- Top end of a robot's spring balancer: joins the spring barrel to the pivot at the elbow and lets it swing about 23°.
- Datum: pivot centre; the barrel's axis runs down from it.
- Bearing: taper roller pair, 68 outside, outer rings 33 wide over both, inner 42; the cages need 65 clear.
- Seals: 68 × 7 on the near side, 62 × 7 on the far side.
- Fixed shoulders on the pivot stand 31 either side of the centre.
- Barrel: face 108 down, recess 204 × 8, eight M10 on a 228 circle.
- The spring seat inside rises to 120 down.
- The pivot's mounting flange, 81 in radius about the pivot, begins 111 to the side of the barrel's axis.
- Pull: 18.9 kN, at every cycle.
- 200 a year, for a dusty hall.

An eye above a round flange, with a web between them, is a natural sand casting. Ductile iron takes the repeated pull. Beside the bearing the eye has about 2,300 mm² left, so 18.9 kN gives some 8 MPa.

The eye is 59 wide: its machined near face leaves 1 mm to the shoulder, and its cast far face 2. It is bored from the near side: 68 for the outer rings and near seal, then 65 for the cages, and 62 right through for the far seal. The step at the end of the 68 seat holds the rings. The far mouth of the 62 bore has a 0.8 chamfer, for a sharp edge there can cut the far seal as it is pressed in.

The flange's top is 86 down, so it swings 5 mm clear of the pivot's flange. It is 22 thick, with the M10 heads sunk 11 into it. A 6 mm spigot, 203.85 across, centres it in the barrel and stops 6 above the spring seat. Pockets thin the web to 26, which keeps it from becoming one heavy lump between eye and flange.

CAD program (CadQuery, mm):

```python
"""Balancer head."""

import math
import cadquery as cq


def polar(radius, degrees):
    return radius * math.cos(math.radians(degrees)), radius * math.sin(math.radians(degrees))


DRAFT = 1.5  # degrees on cast walls
LEAD_IN = 0.8  # chamfer on seats, pilots and shaft ends
REGISTER = 0.15
TIGHT = 0.02
CLEARANCE = {10: 11}
COUNTERBORES = {10: 18}

# Two taper roller bearings, matched back to back with their spacers. The width is over the cones; each cup ends set_back inside it (T - C of ISO 355).
PAIR_OD, PAIR_WIDTH, PAIR_SET_BACK = 68, 42, 4.5
PAIR_CAGE = 65  # the cages stand out of the cups, and whatever bears on a cup leaves them this bore (Db of DIN 720)
PAIR_CUPS = PAIR_WIDTH - 2 * PAIR_SET_BACK
SEAL_OD = 62

COLLAR_D = 254
HEAD_Z = (-108, -86)
LUG_R, LUG_HALF, LUG_WEB, HEAD_CIRCLE, HEAD_RECESS = 55, 30, 26, 228, 204
BARREL_TURN = 67.5  # degrees from +x to the first screw hole
HEAD_SPIGOT = 6

spigot, low = HEAD_RECESS - REGISTER, HEAD_Z[0] - HEAD_SPIGOT

# Collar and spigot, with the cast top falling away to either side of the parting
top = HEAD_Z[1] + 2.5
fall = COLLAR_D * math.tan(math.radians(DRAFT))
cast_top = (
    cq.Workplane("YZ")
    .polyline([
        (-COLLAR_D, low - 5.5),
        (COLLAR_D, low - 5.5),
        (COLLAR_D, top - fall),
        (0, top),
        (-COLLAR_D, top - fall),
    ])
    .close()
    .extrude(COLLAR_D, both=True)
)
collar = (
    cq.Workplane("XZ")
    .polyline([
        (0, low),
        (spigot / 2 - LEAD_IN, low),
        (spigot / 2, low + LEAD_IN),
        (spigot / 2, HEAD_Z[0]),
        (COLLAR_D / 2, HEAD_Z[0]),
        (COLLAR_D / 2, 0),
        (0, 0),
    ])
    .close()
    .revolve(360, (0, 0), (0, 1))
    .intersect(cast_top)
)

# Lug, its sides tangent to the round end
foot_x, foot_z = 68, HEAD_Z[1] - 8
tangent_at = math.degrees(math.atan2(foot_z, foot_x) + math.acos(LUG_R / math.hypot(foot_x, foot_z)))
tangent_x, tangent_z = polar(LUG_R, tangent_at)
lug = (
    cq.Workplane("XZ")
    .moveTo(-foot_x, foot_z)
    .lineTo(foot_x, foot_z)
    .lineTo(tangent_x, tangent_z)
    .threePointArc((0, LUG_R), (-tangent_x, tangent_z))
    .close()
    .extrude(LUG_HALF - 8, taper=DRAFT)
    .faces("<Y")
    .edges()
    .fillet(4)
)

# Pockets that leave the web
pocket_outline = (
    cq.Sketch()
    .polygon([(-56, HEAD_Z[1] + 6), (56, HEAD_Z[1] + 6), (49, -20), (-49, -20), (-56, HEAD_Z[1] + 6)])
    .circle(LUG_R + 5, mode="s")
    .reset()
    .vertices()
    .fillet(3)
    .reset()
)
pocket = (
    cq.Workplane("XZ", origin=(0, LUG_HALF - 7, 0))
    .placeSketch(pocket_outline)
    .extrude(LUG_HALF - 7 - LUG_WEB / 2, taper=DRAFT)
    .faces("<Y")
    .edges()
    .fillet(2)
)

# Round pads about the pivot; the near one is machined, the far one stays as cast
near_pad = cq.Workplane("XZ").circle(LUG_R - 7).extrude(LUG_HALF, taper=DRAFT)
far_pad = cq.Workplane("ZX").circle(LUG_R - 7).extrude(LUG_HALF - 1, taper=DRAFT)

# Bearing seat, cage relief and seal bore
seat = PAIR_OD - TIGHT
lug_bore = (
    cq.Workplane("XY")
    .polyline([
        (0, -LUG_HALF),
        (seat / 2 + LEAD_IN, -LUG_HALF),
        (seat / 2, -LUG_HALF + LEAD_IN),
        (seat / 2, PAIR_CUPS / 2),
        (PAIR_CAGE / 2, PAIR_CUPS / 2),
        (PAIR_CAGE / 2, PAIR_WIDTH / 2),
        (SEAL_OD / 2, PAIR_WIDTH / 2),
        (SEAL_OD / 2, LUG_HALF - 1 - LEAD_IN),
        (SEAL_OD / 2 + LEAD_IN, LUG_HALF - 1),  # the far seal is pressed in here, past the cast face
        (0, LUG_HALF - 1),
    ])
    .close()
    .revolve(360, (0, 0), (0, 1))
)

head = (
    collar
    .union(lug)
    .union(lug.mirror("XZ"))
    .cut(pocket)
    .cut(pocket.mirror("XZ"))
    .union(near_pad)
    .union(far_pad)
    .cut(lug_bore)
)

# Screw holes
head = (
    head.copyWorkplane(cq.Workplane("XY", origin=(0, 0, HEAD_Z[1] + 2)))
    .polarArray(HEAD_CIRCLE / 2, BARREL_TURN, 360, 8)
    .cboreHole(CLEARANCE[10], COUNTERBORES[10], 13)
)

result = head
```
